The filter basket of a pool robot has walls moulded without a bottom, so that filter panels can go in. This part closes it.

- Datum: the basket's middle, at the part's underside; x right, y forward, z up, in mm.
- Walls: outline 236 × 152, corners R8, 2.5 thick, standing at z 2.5 and leaning in 0.55°.
- Lugs on the front and rear walls at x ±50: 14 wide, reaching 1.1 beyond the walls' foot (to y ±77.1), flat upper faces at z 17.
- Inlet spout from the hull: 156 × 28 outside at this height, centred at y 29. The basket is dropped over it blind.
- Two springs, 16 across, push up at (±86, 0) with 8 N each.
- An inner basket, 180 × 100 at its foot, must find its place.
- Gate stubs stand slightly proud under the inner basket at (0, -10) and on the right wall at y 0.
- Lifted full, the contents weigh up to 50 N.
- The water pushes the walls outward.
- No tools for fitting; 30,000 a year.

The walls' lower edge is long and thin, so I trap it. It stands in a channel between an outer rim, 12 mm high, and a low inner bead; the rim holds the walls in against the water.

Four arms rise from the rim to z 21, each with a window that snaps over a lug. At 50 N each carries about 12 N. Slits beside them free about 12.5 mm of length. To pass a lug, an arm 2.35 mm thick bends some 0.8 mm, a strain near 1.8 %, which ABS accepts once or twice. That is why I don't choose a stiffer, filled plastic.

The inlet is 156.6 × 28.6 mm with a 1.4 mm chamfer underneath, so the basket finds the spout by itself. The underside is otherwise flat for the springs. A sloped fence, 6 mm high, guides the inner basket in. Shallow reliefs leave room for the gate stubs of both baskets. Two slides in the mould open the windows.

The model, in CadQuery:

```python
"""Basket floor. The basket's walls stand in a channel between its rim and a bead; a low fence places the net basket.
Z counts from the ground under the robot: the part's underside, z 0 in the brief, is at 40 here."""

import math
import cadquery as cq

WALL = 2.5
GATE_RELIEF = 0.8
INTAKE_Y = 160
INTAKE = (150, 22)
BASKET_Y = 131
BASKET = (236, 152)
TRAY_Z = 40
BASKET_Z = TRAY_Z + WALL
TRAY_H, TRAY_LUGS, LUG_W, LUG_Z = 12, (-50, 50), 14, 57  # the floor's rim holds the walls in, and its four arms hang on lugs
NET = (192, 104)
NET_Z = 237.5
NET_DRAFT = 0.6
NET_LEDGE = 4
INLET = (INTAKE[0] + 6.6, INTAKE[1] + 6.6, 5)
INLET_AT = (0, INTAKE_Y - BASKET_Y)
NET_GATE = (0, -10)


def lean(degrees):
    return math.tan(math.radians(degrees))


def oblong(w, h, r=0):
    sketch = cq.Sketch().rect(w, h)
    return sketch.vertices().fillet(r) if r else sketch


def grown(plan, by):
    """The width, height and corner radius of an oblong that lies so much further out."""
    w, h, r = plan
    return (w + 2 * by, h + 2 * by, r and r + by)


def drafted(plan, z0, z1, draft, at=(0, 0)):
    """An oblong extruded from z0 to z1, narrowing by the draft angle on its way."""
    end = oblong(*grown(plan, -(z1 - z0) * lean(draft)))
    return (
        cq.Workplane("XY", origin=(at[0], at[1], z0))
        .placeSketch(oblong(*plan), end.moved(cq.Location(cq.Vector(0, 0, z1 - z0))))
        .loft(ruled=True)
    )


def fence(plan, thick, z0, z1, draft=0.6):
    """A wall inside an outline, thinning from z0 to z1."""
    return drafted(plan, z0, z1, draft).cut(drafted(grown(plan, -thick), z0 - 0.5, z1 + 0.5, -draft))


basket_plan = (*BASKET, 8)
net_plan = grown((NET[0] - 2 * NET_LEDGE, NET[1], 6), -(NET_Z - BASKET_Z) * lean(NET_DRAFT))
rim, arm = TRAY_Z + TRAY_H, LUG_W + 9

tray = drafted(grown(basket_plan, 2.5), TRAY_Z, LUG_Z + 4, 0.6)
tray = tray.cut(drafted(grown(basket_plan, 0.15), BASKET_Z, LUG_Z + 5, -0.6))

# the rim is low except at the arms
above = cq.Workplane("XY", origin=(0, 0, rim)).box(260, 180, LUG_Z + 5 - rim, centered=(True, True, False))
for x in TRAY_LUGS:
    above = above.cut(drafted((arm, 200, 0), TRAY_Z, LUG_Z + 4.2, 1, (x, 0)))
tray = tray.cut(above)

# slits beside the arms
for x in TRAY_LUGS:
    for k in (1, -1):
        for s in (1, -1):
            at = (x + k * (arm / 2 + 0.6), s * (BASKET[1] / 2 + 2))
            tray = tray.cut(drafted((1.5, 6, 0), BASKET_Z + 2, rim + 12, -1, at))

# the windows in the floor's arms, on its front and rear edges
eyes = (
    cq.Workplane("XY", origin=(0, 0, LUG_Z - 6))
    .pushPoints([(x, side * (BASKET[1] / 2 + 1.75)) for x in TRAY_LUGS for side in (1, -1)])
    .box(LUG_W + 0.6, 4.5, 6.1, centered=(True, True, False))
)
tray = tray.cut(eyes)

tray = tray.union(fence(grown(basket_plan, -WALL - 0.3), 1.8, BASKET_Z, BASKET_Z + 4))
tray = tray.union(fence(grown(net_plan, 2.2), 1.9, BASKET_Z, BASKET_Z + 6, 3))

# the inlet, chamfered underneath
inlet = cq.Workplane("XY", origin=(*INLET_AT, TRAY_Z)).placeSketch(oblong(*INLET)).extrude(WALL + 1)
tray = tray.cut(drafted(grown(INLET, 1.4), TRAY_Z, TRAY_Z + 1.4, 45, INLET_AT)).cut(inlet)

# room for the stubs of both baskets' gates
net_stub = cq.Solid.makeCone(6 - GATE_RELIEF, 6, GATE_RELIEF, cq.Vector(*NET_GATE, BASKET_Z - GATE_RELIEF))
basket_stub = drafted((2 * GATE_RELIEF, 14, 0.6), BASKET_Z - GATE_RELIEF, rim + 1, -0.6, (BASKET[0] / 2, 0))
tray = tray.cut(cq.Workplane(obj=net_stub)).cut(basket_stub)

result = tray
```
